- Needed: 500 a year, one on each robot arm's base.
- Job: stop the turning turret at both ends of its swing if control fails. It may be scrapped after one full-speed hit.
- Datum: front end of the seat, on its centre line; x forward, z up from the seat.
- Seat: a slot 25 mm wide running 50 mm back, between cheeks 15 mm high, with M8 threads 13 and 31 mm behind the datum.
- Buffers: one each side at x = 50, z = 10; 20 mm diameter, 15 mm high, with M6 studs 6 mm long. Their outer ends lie 22 mm from the centre line.
- Above: a rough cast skirt sweeps over everything beyond x = 53, its underside at z = 21.
- Below: the base's roof, milled down to z = -2 from x = 2 to x = 64 and 46 mm to each side, as room for the bent bar. Round this recess the roof stands at z = 1.
- Energy: about 285 J, with no more than 20 kN on the base.
- Workshop dust and coolant.

Limited force with high energy calls for a bar that bends plastically. Mild steel S235 does that without breaking. The bar is milled from annealed square stock, tumbled and painted. The root and the M6 thread are masked: the root is 24.96 mm wide for the 25 mm slot, and 0.05 mm of paint on each side would keep it out. The bare root is greased when it is fitted.

It is 20 mm high. The root is 25 mm wide and tapers to 14 mm at the nose, following the bending moment so that yielding spreads along the taper. At the root the plastic modulus is 20 × 25² / 4 = 3,125 mm³. With a flow stress near 300 MPa and a 50 mm lever, it gives way at about 19 kN. Bending 15 mm then absorbs about 285 J. A crash test must confirm this.

S235 can be stronger, though. Its tensile strength may reach 510 MPa, which puts the flow stress near 370 MPa and the force at 23 kN, too much for the base. The most it may have is 20,000 × 50 / 3,125 = 320 MPa. So the stock is bought annealed, never cold-drawn, and one finished bar of each batch is bent in a press until it has taken 285 J, before the rest are milled. Its force must stay under 20 kN all the way, and its bend within 20 mm. A soft bar needs more than 15 mm: at a mean force of 14.3 kN it takes the full 20 mm. The buffer's end then lies about 22 + 20 = 42 mm off centre, still over the recess, which reaches 46 mm.

The 14 mm nose puts the buffer ends 22 mm off centre. One M6 thread right through it takes both 6 mm studs. The last 14 mm of the nose is stepped down by 2 mm, leaving 3 mm under the rough skirt. The nose ends at x = 64, flush with the end of the recess below it, so the bar is pushed back by the 0.5 mm play of its 9 mm screw holes before the screws are tightened.

The part in FreeCAD (millimetres):

```python
"""Swing stop. The origin is the brief's datum, but x runs backward here: the nose points to -x. Carries a buffer to each side. Its taper yields at 19 kN and bends 15 aside under the 285 J of an overrun at full speed; then it is changed."""

import math
import FreeCAD as App
import Part
from FreeCAD import Vector

FIT = 0.04
CLEARANCE = {3: 3.4, 4: 4.5, 5: 5.5, 6: 6.6, 8: 9, 10: 11}

SWING_BUFFER = (20, 15, 6, 6)  # polyurethane: across, high, its stud's thread and length
SWING_STOP, SWING_STOP_X, SWING_STOP_Z, SWING_STOP_SCREWS = (50, 25, 20), 227, 159, (13, 31)  # the root of a steel bar, between two cheeks on the box's roof
SWING_NOSE = (26, 14, 64)  # its free end: long, wide, ahead of the root
SWING_STEP = (14, 2)  # on the nose, where the turret's cast skirt passes over it: long, deep
SWING_BUFFER_AT = (177, 169)


def rounded(points, radii):
    """A polygon with a radius at each corner."""
    corners = [Vector(u, v, 0) for u, v in points]
    bends = []
    for k, (corner, radius) in enumerate(zip(corners, radii)):
        back = (corners[k - 1] - corner).normalize()
        ahead = (corners[(k + 1) % len(corners)] - corner).normalize()
        half = back.getAngle(ahead) / 2
        length = radius / math.tan(half)
        middle = corner + (back + ahead).normalize() * (radius / math.sin(half) - radius)
        bends.append((corner + back * length, middle, corner + ahead * length))
    edges = []
    for k, (start, middle, end) in enumerate(bends):
        if radii[k]:
            edges.append(Part.Arc(start, middle, end).toShape())
        edges.append(Part.LineSegment(end, bends[(k + 1) % len(bends)][0]).toShape())
    return Part.Face(Part.Wire(edges))


def mirrored(points):
    return [*points, *[(u, -v) for u, v in points[::-1] if v]]


def swing_stop_outline():
    (long, wide, reach), root = SWING_NOSE, (SWING_STOP[1] - FIT) / 2
    radii = [3, 30, 0, 3]
    return rounded(mirrored([(-reach, wide / 2), (long - reach, wide / 2), (0, root), (SWING_STOP[0], root)]), radii + radii[::-1])


screws = [Part.makeCylinder(CLEARANCE[8] / 2, SWING_STOP[2], Vector(u, 0, 0)) for u in SWING_STOP_SCREWS]
buffers = Part.makeCylinder(
    SWING_BUFFER[2] / 2,
    SWING_NOSE[1],
    Vector(SWING_BUFFER_AT[0] - SWING_STOP_X, -SWING_NOSE[1] / 2, SWING_BUFFER_AT[1] - SWING_STOP_Z),
    Vector(0, 1, 0),
)
step = Part.makeBox(
    SWING_STEP[0],
    SWING_STOP[1],
    SWING_STEP[1],
    Vector(-SWING_NOSE[2], -SWING_STOP[1] / 2, SWING_STOP[2] - SWING_STEP[1]),
)

bar = swing_stop_outline().extrude(Vector(0, 0, SWING_STOP[2]))
for tool in [*screws, buffers, step]:
    bar = bar.cut(tool)

result = bar.removeSplitter()
Part.show(result)
```
